- Upper lever of one-hand snips, 50,000 a year, used wet. It carries one blade, the thumb lock, the return spring and the closing stop.
- Datum: pivot; x along the tool, y toward the lock, z = 0 where the blades meet. u and v run along and across a line raised 15° from x.
- Blade tang: z 0 to 2.8, ending at u 39, v 1.3 to 8.25; tapped M4 at u 21.7 and 35, v 4.7.
- Lock slider: inner flanks at z ±5.75, roof at v 13.75, ribs at v 10.25 to 12.05 reaching in to z ±4.75. Its 3 mm pin runs from u 16 to 9 at v 9.8.
- Detent: 2.5 mm ball on a 2.4 mm coil at u 25.5, z -2.1.
- Volute spring: 9.6 mm across, at u 37.7, 35 N.
- Stop stud: 3.08 × 3.2 mm stem at x 25.5, 5.4 mm collar seated at y 1.7; 600 N.
- Other blade's stop flat, open: 11.4 mm from the pivot, 18° below x, z -2.8 to 0.
- Soft grip on the back, beyond x 50.
- Hand: 200 N at x 85.

So many seats in one light lever suit a die casting, and aluminium A380 keeps it light. It is 14 mm thick, parted on its middle plane with 1.5° of draft, and powder-coated against wet.

The tang's slot has one flat cheek on z = 0, against which the screws draw the blade. All the draft is on the other cheek. Countersunk holes from behind sink the screw heads under the slider.

The rail is 11 mm wide, with a groove each side for the slider's ribs. A 3.3 mm cross slot guides the pin and ends its backward travel. A notch in the nose gives the other blade its flat stop.

The spring pocket has a 9.8 × 9.6 mm floor, wide enough for the nested turns, and an 8.5 mm peg to guide them. The stud's hole lies off the die's directions, so it is drilled, 3 mm across. The pad round it carries 600 N / 15.8 mm² = 38 MPa, against a yield near 160.

Three pockets in the back anchor the grip and thin the section. A core lightens the thumb ridge.

The part in FreeCAD (millimetres):

```python
"""Upper handle."""

import FreeCAD as App
import Part
from FreeCAD import Vector
from math import atan2, cos, degrees, radians, sin, tan

OPENING = 33
RAKE = 15  # of both tangs and of the lock's track, away from the tool's axis


def raked(corners, angle=RAKE):
    """Corners given along and across a raked line, in the tool's coordinates."""
    c, s = cos(radians(angle)), sin(radians(angle))
    return [(u * c - v * s, u * s + v * c, *rest) for u, v, *rest in corners]


PIN_D = 3
PIN_U = 16
PIN_V = 9.8
PIN_SLOT = 3.3
SLOT_LOW = PIN_V - PIN_D / 2 - 0.05
RAIL_TOP, RECESS_LOW, RECESS_END, GROOVE = 13.5, 5.7, 37.5, (10, 12.3)
RECESS_Z = 5.5
GROOVE_Z = 4.5
DETENT_U = 25.5
DETENT_Z = -2.1
DETENT_BORE = 2.6
DETENT_DEPTH = 6
COIL_V = RAIL_TOP - DETENT_DEPTH
BLADE_T = 2.8
FRONT_TANG = [(39, 1.3, 2.5), (39, SLOT_LOW, 2.5)]
LOCK_PLAY = 0.15  # between the lock's pin and the other blade's stop flat, with the blades shut
HORN_LOW = SLOT_LOW + PIN_D + LOCK_PLAY
SCREW_D = 4
SCREW_HOLE = 4.3
SCREW_HEAD_H = 2.2
SCREW_SPACING = 13.3
UPPER_SCREW_L = 8
UPPER_SCREWS = raked([(21.7 + n * SCREW_SPACING, 4.7) for n in range(2)])
UPPER_HEAD_Z = BLADE_T - UPPER_SCREW_L
HALF, DRAFT, CORE_DRAFT, SLOT_DRAFT, COAT = 7, 1.5, 3, 0.9, 0.06
SLOT_PLAY, SLOT_W = 0.1, 3.4  # round each tang, and between the cheeks at its tip
UPPER_SLOT = [(5, -0.65, 0), *FRONT_TANG, (5, 8.9, 0)]
EDGE_R, UPPER_FACE = 0.8, 2.3
UPPER_HEAD = [(x, UPPER_FACE, y, HALF, 1, 4.6) for x, y in [(5, 36), (15, 35), (25, 31.5), (32, 27.6), (38, 23.6), (41.5, 21.3), (45, 19.5)]]
UPPER_SHANK = [UPPER_HEAD[-1], (49, 3.2, 18, HALF, 1.2, 4.6), (55, 4.1, 17.4, HALF, 1.5, 4.6), (63, 5, 17.3, HALF, 1.8, 4.6),
               (73, 5.5, 17, HALF, 2, 4.6), (83, 5.1, 16, HALF, 2, 4.6), (93, 3.8, 14.2, 6.9, 2, 4.6), (102, 2.1, 11.6, 6.6, 2, 4.6),
               (109, 0.6, 9, 6.1, 2, 4.5), (114, -0.2, 6.8, 5.4, 2, 4), (118, -0.2, 4.7, 4.2, 1.7, 2.7), (120.2, 0.3, 3.5, 2.8, 1.2, 1.7),
               (121.2, 1, 2.6, 1.4, 0.6, 0.8), (121.5, 1.5, 2.1, 0.5, 0.2, 0.3)]
UPPER_NOSE = raked([(14.7, -8), (12.8, RAIL_TOP), (60, RAIL_TOP)])
RIDGE_CORE = [(48.2, -12, 7.4, 6.4), (47.9, 2.5, 5.4, 4.6)]  # lightens the thumb ridge from the inner side; rows: along, across, length, width
HORN_NOTCH = [*raked([(5, HORN_LOW - COAT, 0), (13.2, HORN_LOW - COAT, 0.8)], -OPENING), (16.5, 7, 8), (14.5, PIN_V, 0), (10, PIN_V, 0)]
UPPER_SEAM = [(49.3, 19), (51, 14.9), (53.7, 13.3), (62, 13.2), (74, 12.7), (86, 11.4), (98, 8.8), (107, 5.7), (112, 3.9), (114.8, 4.3), (116.6, 7.5)]
UPPER_POCKETS = [((54, -6), (69, -10)), ((70.5, -11), (85, -15.6)), ((86.5, -16.2), (108, -26.3))]
POCKET_W = 5.5
KEY_W = 4
KEY_H = 1.3
KEY_RISE = 0.4
SPRING_X = 37.7
SPRING_D = 9.6
SEAT = [(SPRING_X - 0.4, 0, SPRING_D + 0.2, SPRING_D), (SPRING_X - 1.5, 11, 13, 11.6)]  # rows: along the tang, out from the floor, length, width
PEG = [(SPRING_X, 0, 4.5), (SPRING_X - 0.5, 8.5, 3)]  # likewise, with the diameter; the pegs guide the spring and never meet
BUMPER_X = 25.5
PAD_D = 10.5
PAD_H = 0.6
STEM_D = 3
STEM_HOLE = 3.7

ORIGIN = Vector(0, 0, 0)
X_AXIS, Y_AXIS, Z_AXIS = Vector(1, 0, 0), Vector(0, 1, 0), Vector(0, 0, 1)
XY = App.Placement()
XZ = App.Rotation(X_AXIS, 90)  # faces -y
YZ = App.Rotation(Vector(1, 1, 1), 120)  # faces +x


def on_track(core):
    """A core turned from the raked line's coordinates to the tool's."""
    return core.rotated(ORIGIN, Z_AXIS, RAKE)


def rectangle(x0, y0, x1, y1, r=0):
    return [(x0, y0, r), (x1, y0, r), (x1, y1, r), (x0, y1, r)]


def outline(frame, corners, inset=0):
    """A closed convex outline from rows of x, y and corner radius, drawn in by inset."""
    bends = []
    for i, (x, y, r) in enumerate(corners):
        corner = Vector(x, y, 0)
        back = (Vector(*corners[i - 1][:2], 0) - corner).normalize()
        ahead = (Vector(*corners[(i + 1) % len(corners)][:2], 0) - corner).normalize()
        inward = (back + ahead).normalize()
        half = back.getAngle(ahead) / 2
        corner = corner + inward * (inset / sin(half))
        bend = [corner]
        if r:
            radius = r - inset
            bend = [
                corner + back * (radius / tan(half)),
                corner + inward * (radius / sin(half) - radius),
                corner + ahead * (radius / tan(half)),
            ]
        bends.append([frame.multVec(point) for point in bend])

    edges = []
    for i, bend in enumerate(bends):
        if len(bend) == 3:
            edges.append(Part.Arc(*bend).toShape())
        edges.append(Part.LineSegment(bend[-1], bends[(i + 1) % len(bends)][0]).toShape())
    return Part.Wire(edges)


def slot(frame, length, width):
    """The outline of a round-ended slot, centred on its frame."""
    x, r = (length - width) / 2, width / 2
    points = [(-x, r), (x, r), (x + r, 0), (x, -r), (-x, -r), (-x - r, 0)]
    a, b, c, d, e, f = [frame.multVec(Vector(*point, 0)) for point in points]
    curves = [Part.LineSegment(a, b), Part.Arc(b, c, d), Part.LineSegment(d, e), Part.Arc(e, f, a)]
    return Part.Wire([curve.toShape() for curve in curves])


def drafted(frame, corners, height, angle):
    """An outline raised from its plane, its walls leaning in by angle."""
    inset = abs(height) * tan(radians(angle))
    raised = frame * App.Placement(Vector(0, 0, height), App.Rotation())
    return Part.makeLoft([outline(frame, corners), outline(raised, corners, inset)], True)


def handle_section(x, inner, back, half, r_inner, r_back):
    """The front half of a handle's section: a flat side, round edges, draft to the parting."""
    lean = half * tan(radians(DRAFT))
    corners = [(inner, 0, 0), (inner + lean, half, r_inner), (back - lean, half, r_back), (back, 0, 0)]
    return outline(App.Placement(Vector(x, 0, 0), YZ), corners)


def handle_body():
    """Handle and grip as one smooth body."""
    nose = UPPER_NOSE
    trim = [(*nose[0], 0), (*nose[1], 1.5), (*nose[2], 0), (70, nose[2][1], 0), (70, nose[0][1], 0)]
    head = Part.makeLoft([handle_section(*row) for row in UPPER_HEAD], True, False, False, 8)
    head = head.common(drafted(XY, trim, HALF + 1, DRAFT))

    # round the rim of the trimmed nose, whose faces alone look forward
    cut_edges = []
    for face in head.Faces:
        u0, u1, v0, v1 = face.ParameterRange
        if face.normalAt((u0 + u1) / 2, (v0 + v1) / 2).x < -0.1:
            cut_edges += face.Edges
    rim = [e for e in cut_edges if e.CenterOfMass.z > 0.01 and sum(e.isSame(other) for other in cut_edges) == 1]
    head = head.makeFillet(EDGE_R, rim)

    shank = Part.makeLoft([handle_section(*row) for row in UPPER_SHANK], True, False, False, 8)
    half = head.fuse(shank)
    return half.fuse(half.mirror(ORIGIN, Z_AXIS))


def grip_room():
    """All that lies on the grip's side of the seam."""
    points = [Vector(x, y, 0) for x, y in UPPER_SEAM]
    seam = Part.BSplineCurve()
    seam.interpolate(points)
    far = [Vector(points[-1].x + 1, 60, 0), Vector(points[0].x - 15, 60, 0)]
    rest = Part.makePolygon([points[-1], *far, points[0]])
    face = Part.Face(Part.Wire([seam.toShape(), *rest.Edges]))
    return face.extrude(Vector(0, 0, 4 * HALF)).fuse(face.extrude(Vector(0, 0, -4 * HALF)))


def grip_pocket(floor):
    """A core that hollows a handle from its back."""
    (x0, y0), (x1, y1) = floor
    grow = 2 * 15 * tan(radians(CORE_DRAFT))
    length, width = x1 - x0 + grow, POCKET_W + grow
    mouth = App.Placement(Vector((x0 + x1) / 2, (y0 + y1) / 2 + 20, 0), XZ)
    core = drafted(mouth, rectangle(-length / 2, -width / 2, length / 2, width / 2, POCKET_W / 2), 27, CORE_DRAFT)
    up = Vector(y0 - y1, x1 - x0, 0)
    above = Part.makeBox(99, 40, 99, Vector(x0 - 99 / 2, y0, -99 / 2))
    above = above.rotated(Vector(x0, y0, 0), Z_AXIS, degrees(atan2(y1 - y0, x1 - x0)))
    core = core.common(above)
    bottom = min(core.Faces, key=lambda face: face.CenterOfMass.dot(up))
    return on_track(core.makeFillet(EDGE_R, bottom.Edges))


def grip_key(floor):
    """A window from behind into a pocket."""
    (x0, y0), (x1, y1) = floor
    along = App.Placement(
        Vector((x0 + x1) / 2, (y0 + y1) / 2, 1 - POCKET_W / 2),
        App.Rotation(Z_AXIS, degrees(atan2(y1 - y0, x1 - x0))),
    )
    window = rectangle(-KEY_W / 2, KEY_RISE, KEY_W / 2, KEY_RISE + KEY_H, 0.5)
    return on_track(drafted(along, window, -HALF, -DRAFT))


def ridge_core():
    sections = [slot(App.Placement(Vector(u, v, 0), XZ), length, width) for u, v, length, width in RIDGE_CORE]
    core = Part.makeLoft(sections, True)
    end = max(core.Faces, key=lambda face: face.CenterOfMass.y)
    return on_track(core.makeFillet(1.5, end.Edges))


def tang_slot():
    """The core in a handle's nose. The tang's seat is the blades' own plane, so all the draft is on the far cheek."""
    lean = tan(radians(2 * SLOT_DRAFT))
    tip = max(UPPER_SLOT)[0]
    profile = [(0, 0), (tip + 10, 0), (tip + 10, SLOT_W - 10 * lean), (0, SLOT_W + tip * lean), (0, 0)]
    cheeks = Part.Face(Part.makePolygon([Vector(x, -20, z) for x, z in profile])).extrude(Vector(0, 40, 0))
    core = Part.Face(outline(XY, UPPER_SLOT, -SLOT_PLAY)).extrude(Vector(0, 0, HALF))
    return on_track(core.common(cheeks))


def spring_seat():
    """The core for a spring pocket, wide enough for the nested turns; the floor lies on a ray from the pivot."""
    sections = [slot(App.Placement(Vector(u, -out, 0), XZ), length, width) for u, out, length, width in SEAT]
    return on_track(Part.makeLoft(sections, True))


def peg():
    sections = [Part.Wire(Part.makeCircle(diameter / 2, Vector(u, -out, 0), Vector(0, -1, 0))) for u, out, diameter in PEG]
    return on_track(Part.makeLoft(sections, True))


def detent_hole():
    depth = 2 * DETENT_DEPTH
    core = Part.makeCone(
        DETENT_BORE / 2, DETENT_BORE / 2 + depth * tan(radians(1)), depth,
        Vector(DETENT_U, COIL_V, DETENT_Z), Y_AXIS,
    )
    return on_track(core)


def screw_hole(depth):
    """Cored and countersunk, from a screw's head down to its tang."""
    rim, lean = SCREW_D / 2 + SCREW_HEAD_H, tan(radians(DRAFT))
    cone = SCREW_HOLE / 2 + (depth - SCREW_HEAD_H) * lean
    profile = [(0, 3), (rim - 0.3 + 3.3 * lean, 3), (rim - 0.3, -0.3), (cone, cone - rim), (SCREW_HOLE / 2, -depth), (0, -depth), (0, 3)]
    return Part.Face(Part.makePolygon([Vector(r, 0, z) for r, z in profile])).revolve(ORIGIN, Z_AXIS, 360)


def handle():
    """The stop stud's pad, the seats of grip, spring and tang, the screw holes."""
    pad_h = PAD_H + 0.3
    pad = Part.makeCone(
        PAD_D / 2, PAD_D / 2 - pad_h * tan(radians(30)), pad_h,
        Vector(BUMPER_X, UPPER_FACE + 0.3, 0), Vector(0, -1, 0),
    )
    part = handle_body().fuse(pad).cut(spring_seat()).fuse(peg())
    part = part.cut(grip_room()).cut(tang_slot())
    for floor in UPPER_POCKETS:
        part = part.cut(grip_pocket(floor))
    for floor in UPPER_POCKETS:
        part = part.cut(grip_key(floor))
    hole = screw_hole(abs(UPPER_HEAD_Z)).rotated(ORIGIN, X_AXIS, 180)
    for x, y in UPPER_SCREWS:
        part = part.cut(hole.translated(Vector(x, y, UPPER_HEAD_Z)))
    return part


def upper_casting():
    part = handle().cut(detent_hole()).cut(ridge_core())
    part = part.cut(on_track(drafted(XY, HORN_NOTCH, -(HALF + 1), -DRAFT)))
    for low, high, z in [(RECESS_LOW, 2 * RAIL_TOP, RECESS_Z), (*GROOVE, GROOVE_Z)]:  # the lock's recesses and guide grooves
        for side in (1, -1):
            frame = App.Placement(Vector(0, 0, side * z), App.Rotation())
            part = part.cut(on_track(drafted(frame, rectangle(5, low, RECESS_END, high), side * 3, -DRAFT)))
    flare = 2 * HALF * tan(radians(DRAFT))
    pin_x = PIN_U + PIN_D / 2 - 12 / 2
    pin_slot = Part.makeLoft([
        slot(App.Placement(Vector(pin_x, PIN_V, 0), App.Rotation()), 12, PIN_SLOT),
        slot(App.Placement(Vector(pin_x, PIN_V, HALF), App.Rotation()), 12 + flare, PIN_SLOT + flare),
    ], True)
    pin_slot = pin_slot.fuse(pin_slot.mirror(ORIGIN, Z_AXIS))
    return part.cut(on_track(pin_slot))


# the stop stud's drilled hole
stud_profile = [(0, 0), (STEM_D / 2, 0), (STEM_D / 2, STEM_HOLE), (0, STEM_HOLE + STEM_D / 2 / tan(radians(59))), (0, 0)]
stud_hole = Part.Face(Part.makePolygon([Vector(x, y, 0) for x, y in stud_profile])).revolve(ORIGIN, Y_AXIS, 360)
stud_hole = stud_hole.translated(Vector(BUMPER_X, UPPER_FACE - PAD_H, 0))

result = upper_casting().cut(stud_hole).removeSplitter()
Part.show(result)
```
